Rain and wash water run down our robot's deck and must not enter its hatch. Please design the raised edge round the top and both sides of the opening; another piece closes the lower end, with its outer face 72.5 mm down the lower slope.

The deck is 2 mm aluminium in two slopes. In side view, take the knee between them as the origin: the upper slope starts at (-153, 28) and the lower one ends at (98, -95). The opening is 270 mm wide and starts 18 mm down the upper slope.

The closed lid's underside runs 14.5 mm above the upper slope to (19.4, 11.2), then straight to (96.1, -50.2). It carries an extra soft sponge strip (14 kPa) 10 mm wide and 6 mm thick, to be squeezed by 2 mm. The strip's centre line lies 136.75 mm to each side of the middle and 11.75 mm down the upper slope. The catch holds with about 30 N. We need 400 a year.

The edge has to follow the lid's underside at a constant 4 mm, so that a 6 mm strip is squeezed by 2 mm all along. Above the upper slope that makes the wall 10.5 mm high. On the lower slope the lid rises away from the deck, and the sides grow to about 24 mm at their end.

I fold the top wall and both sides from one blank of 1.5 mm 5052, laser-cut and bent twice. The two upper corners are then closed bends, with no joint where the water arrives first. The thin edge also sinks into the sponge at a force that the 30 N catch can supply.

Outside, the piece is 275 mm wide, which centres its edge under the strip and stands it just outside the 270 mm opening. The top wall starts 11 mm down the slope, 7 mm above the opening. The sides end at 72.5 mm, level with the piece that closes them. 5052 can be welded to the deck.

CAD program (CadQuery, mm):

```python
"""Coaming, drawn in its place on the robot: x runs from the robot's middle down the deck, and z up from the wheels' axis.

The knee between the deck's slopes lies at x = 185, z = 152.
"""

import math
import cadquery as cq

THIN = 1.5
BODY_X = 283
DECK = [(32, 180), (185, 152), (BODY_X, 57)]  # the deck's creases, from the middle out
HATCH_Y = 135
HATCH_TO = 70
LID_LIFT = 16
LID_TOP_L = 173
LID_TIP = (282, 103)
COAMING_Y, COAMING_FROM, COAMING_TO = HATCH_Y + 2.5, 11, HATCH_TO + 2.5  # its outer faces
SEAL_T = 6
SEAL_SQUEEZE = 2


def slope(a, b):
    """The plane of a facet that runs from a to b in (x, z) and along Y, with its z to the left of that way."""
    dx, dz = b[0] - a[0], b[1] - a[1]
    return cq.Plane(origin=(a[0], 0, a[1]), xDir=(dx, 0, dz), normal=(-dz, 0, dx))


def place(plane, x, z=0):
    """The (x, z) point that lies x along a slope and z above it."""
    p = plane.toWorldCoords((x, 0, z))
    return p.x, p.z


TOP_SLOPE, LOW_SLOPE = slope(*DECK[:2]), slope(*DECK[1:])
LID_SLOPE = slope(place(TOP_SLOPE, LID_TOP_L, LID_LIFT), LID_TIP)


def under_lid(depth, start, end):
    """The (x, z) line that lies so far under the lid, between two places along the deck's upper and lower slope."""
    drop = THIN + depth
    knee = drop * math.tan(TOP_SLOPE.xDir.getAngle(LID_SLOPE.xDir) / 2)
    corner = LID_SLOPE.toWorldCoords((knee, 0, -drop))
    along = (end - LOW_SLOPE.toLocalCoords(corner).x) / LID_SLOPE.xDir.dot(LOW_SLOPE.xDir)
    return [
        place(TOP_SLOPE, start, LID_LIFT - drop),
        (corner.x, corner.z),
        place(LID_SLOPE, knee + along, -drop),
    ]


COAMING_TOP = under_lid(SEAL_T - SEAL_SQUEEZE, COAMING_FROM, COAMING_TO)
COAMING_FOOT = [place(TOP_SLOPE, COAMING_FROM), DECK[1], place(LOW_SLOPE, COAMING_TO)]

upright = cq.selectors.ParallelDirSelector(TOP_SLOPE.zDir)

# the room inside the sheet, open at the top, the foot and the far end
room = (
    cq.Workplane(TOP_SLOPE)
    .center(COAMING_FROM + THIN, 0)
    .box(BODY_X, 2 * (COAMING_Y - THIN), 2 * BODY_X, centered=(False, True, True))
    .edges(upright)
    .fillet(THIN)
)

coaming = (
    cq.Workplane("XZ")
    .polyline(COAMING_TOP + COAMING_FOOT[::-1])
    .close()
    .extrude(COAMING_Y, both=True)
    .edges(upright)
    .fillet(2 * THIN)
    .cut(room)
)

result = coaming
```
